The electrics of an outdoor mower sit in a sheet-steel box, 706 mm wide, whose rear is open for service. This lid closes it and carries the controls.

Datum: middle of the opening's lower edge, in mm.
- Opening: upright for 131, then sloping forward, 98 in and 92 up, to the ridge.
- Eight M5 threaded posts, 7.1 in outside diameter, stand 3.5 off these faces at ±107 and ±321 across: one row 16 above the lower edge, one 16 below the ridge along the slope.
- Foam tape, 5 thick, seals all round in that 3.5 gap.
- Stop button: 22.3 hole, on the slope, central, 114 from the ridge.
- On the upright face, 78 up: main switch 22.3 at −215, aerial 6.6 at +110, voltmeter 28.5 at +215.
- Rain and dust; removed by hand, and too large to tumble.
- 400 a year.

One sheet with a single fold follows both faces of the opening, so there is no joint for rain to enter. I use 1.5 mm DC01, laser cut with all its holes and folded by about 47°. That fold also stiffens the lid across its width.

The inner face rests on the posts, 3.5 mm off the box, so the tape is always squeezed from 5 to 3.5 mm however hard the screws are tightened.

The lid is 712 mm wide and overhangs the box by 3 mm each side, which sheds water past the seal. It needs no side flanges, since the tape seals on the edges of the box's end walls. The lower edge stops 5 mm above the opening's.

The eight screw holes are 6 mm for M5, to take up errors between two folded pieces. Edges are broken by 0.3 mm by hand, then the lid is powder coated.

The part in FreeCAD (millimetres):

```python
"""Box lid, in the mower's coordinates: x runs rearward, y to the right and z up. The middle of the opening's lower edge lies at (398, 0, 297)."""

import FreeCAD as App
import Part
from FreeCAD import Vector

X, Y = Vector(1, 0, 0), Vector(0, 1, 0)
CLEAR = {3: 3.4, 4: 4.5, 5: 5.5, 6: 6.6, 8: 9, 10: 11, 12: 13}  # clearance holes
EDGE_BREAK = 0.3  # on sheet that a hand meets and that is too large to tumble: brushed on by hand before coating
RAIL_Z = 317
RAIL_H = 40
RAIL_UNDER = RAIL_Z - RAIL_H / 2
SHEET, SHEET_R = 1.5, 2
BOX_REAR = 398
BOX_HALF = 353
BOX_TOP = 520
BOX_RIDGE = 300
BOX_EAVE = 428
SLOPE = Vector(BOX_REAR - BOX_RIDGE, 0, BOX_EAVE - BOX_TOP)
SLOPE_WAY = Vector(SLOPE).normalize()
SLOPE_OUT = SLOPE_WAY.cross(Y)
LID_SCREW_Y, LID_SCREW_IN, LID_HALF = (-321, -107, 107, 321), 16, BOX_HALF + 3
SEAL_IN = 6
LID_POST = (7.1, 5)
SEAL_GAP = LID_POST[1] - SHEET
LID_OUT = SEAL_GAP + SHEET
PANEL_X = BOX_REAR + LID_OUT
STOP_DOWN, PANEL_Z, SWITCH_Y, METER_Y, AERIAL_Y = 114, 375, -215, 215, 110  # lid fittings
STOP_AT = Vector(BOX_RIDGE, 0, BOX_TOP) + SLOPE_WAY * STOP_DOWN + SLOPE_OUT * LID_OUT


def folded(points, t, r):
    """Section of folded sheet: one face runs through points, the metal lies to their left, r is the inside radius."""
    foot, eave, top = points
    a = (eave - foot).cross(Y).normalize()
    b = (top - eave).cross(Y).normalize()
    centre = eave + (a + b) * ((r + t) / (1 + a.dot(b)))
    ways = [a, (a + b).normalize(), b]
    outer = [centre - way * (r + t) for way in ways]
    inner = [centre - way * r for way in ways]
    foot_back, top_back = foot + a * t, top + b * t
    section = [
        Part.LineSegment(foot, outer[0]),
        Part.Arc(*outer),
        Part.LineSegment(outer[2], top),
        Part.LineSegment(top, top_back),
        Part.LineSegment(top_back, inner[2]),
        Part.Arc(*inner[::-1]),
        Part.LineSegment(inner[0], foot_back),
        Part.LineSegment(foot_back, foot),
    ]
    return Part.Face(Part.Wire([curve.toShape() for curve in section]))


RIDGE = Vector(BOX_RIDGE, 0, BOX_TOP)
LID_SEATS = [(RIDGE + SLOPE_WAY * LID_SCREW_IN + Y * y, SLOPE_OUT) for y in LID_SCREW_Y] + [(Vector(BOX_REAR, y, RAIL_UNDER + LID_SCREW_IN), X) for y in LID_SCREW_Y]
STOP_HOLE = 22.3
SWITCH_HOLE = 22.3
METER_HOLE = 28.5
AERIAL_HOLE = 6.6


def lid_line(off, short):
    """Foot, eave and top of the box's opening in side view, set out by off and ending short of the floor and the ridge."""
    eave = Vector(BOX_REAR, 0, BOX_EAVE) + (X + SLOPE_OUT) * (off / (1 + SLOPE_OUT.x))
    top = RIDGE + SLOPE_WAY * short + SLOPE_OUT * off
    return [Vector(BOX_REAR + off, 0, RAIL_UNDER + short), eave, top]


def box_lid_blank():
    section = folded(lid_line(LID_OUT, SEAL_IN - 1), SHEET, SHEET_R)
    lid = section.translated(Y * -LID_HALF).extrude(Y * (2 * LID_HALF))
    holes = [(p + out * LID_OUT, out, CLEAR[5] + 0.5) for p, out in LID_SEATS] + [(STOP_AT, SLOPE_OUT, STOP_HOLE)]
    holes += [(Vector(PANEL_X, y, PANEL_Z), X, d) for y, d in ((SWITCH_Y, SWITCH_HOLE), (METER_Y, METER_HOLE), (AERIAL_Y, AERIAL_HOLE))]
    return lid.cut([Part.makeCylinder(d / 2, 4 * SHEET, point - out * (2 * SHEET), out) for point, out, d in holes])


blank = box_lid_blank()
t = SHEET

cut = [face for face in blank.Faces if any(abs(edge.Length - t) < 0.001 for edge in face.Edges)]
rims = [edge for face in cut for edge in face.Edges]
skins = [face for face in blank.Faces if not any(face.isSame(other) for other in cut)]
edges = [edge for face in skins for edge in face.OuterWire.Edges if any(edge.isSame(rim) for rim in rims)]

result = blank.makeChamfer(EDGE_BREAK, edges)
Part.show(result)
```
